- Seat that joins a swivel castor to the tail of a steel wheel rocker on a mobile robot.
- Origin: the castor's swivel axis, on its top face. The castor's plate is 76 mm square and 5 mm thick, with 6.6 mm holes at ±30 mm both ways. M6 x 12 screws enter from below.
- The rocker is a 7.94 mm S235 plate on edge, 4 mm to one side of the axis. It butts against the pad's front edge and runs over its top to 10 mm past the axis.
- The chassis is 25.4 mm above the castor's face. The pad's far edge rises 15 mm toward it as the rocker swings.
- Worst load: 520 N upward at the castor wheel, 28 mm off the swivel axis in any direction.
- Floor dust and damp. 50 a year.

There is no room for nuts above the pad once the rocker has swung up, so the pad itself takes the threads. At 7.94 mm it gives the M6 screws the 7 mm that is left of them after the castor's plate. It still clears the chassis by about 2 mm at full swing.

S235 welds straight to the rocker, and the same plate thickness serves both. The pad is laser-cut, then tapped in a jig, and coated after welding.

The outline is 76.2 mm square, to back the whole castor plate, with 6 mm corners. With the castor trailing sideways, 520 N acts 32 mm from the middle of the rocker's plate. Over the 48 mm that the rocker supports, that is 16.6 N m on 504 mm³, or 33 MPa.

The part in CadQuery (millimetres):

```python
"""Castor pad."""

import cadquery as cq

CASTOR_HOLES = 30
CASTOR_PAD = 76.2
SWING_T = 7.94


def corners(x, y):
    return [(x, y), (-x, y), (-x, -y), (x, -y)]


def make_castor_pad():
    return (
        cq.Workplane("XY")
        .box(CASTOR_PAD, CASTOR_PAD, SWING_T, centered=(True, True, False))
        .edges("|Z")
        .fillet(6)
        .cut(
            cq.Workplane("XY")
            .pushPoints(corners(CASTOR_HOLES, CASTOR_HOLES))
            .circle(6 / 2)
            .extrude(SWING_T)
        )
    )


result = make_castor_pad()
```
